Inside the table of a linear slide, the two cut ends of a 15 mm wide toothed belt must be joined to the table by one part that lies on the belt's back. Measured from the table's centre, each belt end sits in a clamp block 21 mm long and 32 mm wide, centred 12 mm to either side along the belt, with M3 threads 12.5 mm each side of the belt's middle; the table has holes for M4 screws from above, at its centre and also 12.5 mm each side, and is lowered over the clamped part with an opening of 48 x 36 mm and 3 mm corner radii. A belt end pulls with up to 455 N, its cords 0.9 mm below the part, the net push on the table reaches 221 N, and 2,000 are needed a year for dry, dusty halls.

The part is a flat link between two clamps, so I cut it by laser from 4 mm mild steel, tap it and zinc-plate it. At 46 x 34 mm it covers both clamp blocks, which span 45 mm, and passes the table's opening with 1 mm all round.

Four 3.4 mm holes take the clamp screws. Two M4 threads at the centre take the table's screws. Steel gives them about five turns in 4 mm, and aluminium would need a thicker plate for the same strength.

The weakest section runs through the M4 threads and is 26 mm wide. The pull gives 455/(26 x 4) = 4 MPa. Its offset of 2.9 mm from the plate's middle adds 455 x 2.9/69 = 19 MPa. That is far below the steel's 235 MPa, so thread length sets the thickness and not the pull.

CAD program (OpenSCAD, mm):

```openscad
// Belt holder.

$fn = 96;

HOLDER_L = 46;
HOLDER_W = 34;
HOLDER_T = 4;
CORNER_R = 2;
CLAMP_SCREW_Y = 12.5;
STOPPER_X = 12;
HOLDER_SCREW_D = 4;
CLEARANCE_M3 = 3.4;
SIDES = [-1, 1];
eps = 0.01;

HOLDER_SCREWS = [for (s = SIDES) [0, s * CLAMP_SCREW_Y]];
STOPPER_SCREWS = [for (i = SIDES, j = SIDES) [i * STOPPER_X, j * CLAMP_SCREW_Y]];


module rounded_rectangle(l, w, r) {
    offset(r = r)
        square([l - 2 * r, w - 2 * r], center = true);
}


module holes(d, depth, mouths) {
    for (p = mouths)
        translate([p[0], p[1], -eps])
            cylinder(d = d, h = depth + 2 * eps);
}


module holder() {
    difference() {
        linear_extrude(height = HOLDER_T)
            rounded_rectangle(HOLDER_L, HOLDER_W, CORNER_R);
        holes(HOLDER_SCREW_D, HOLDER_T, HOLDER_SCREWS);
        holes(CLEARANCE_M3, HOLDER_T, STOPPER_SCREWS);
    }
}


holder();
```
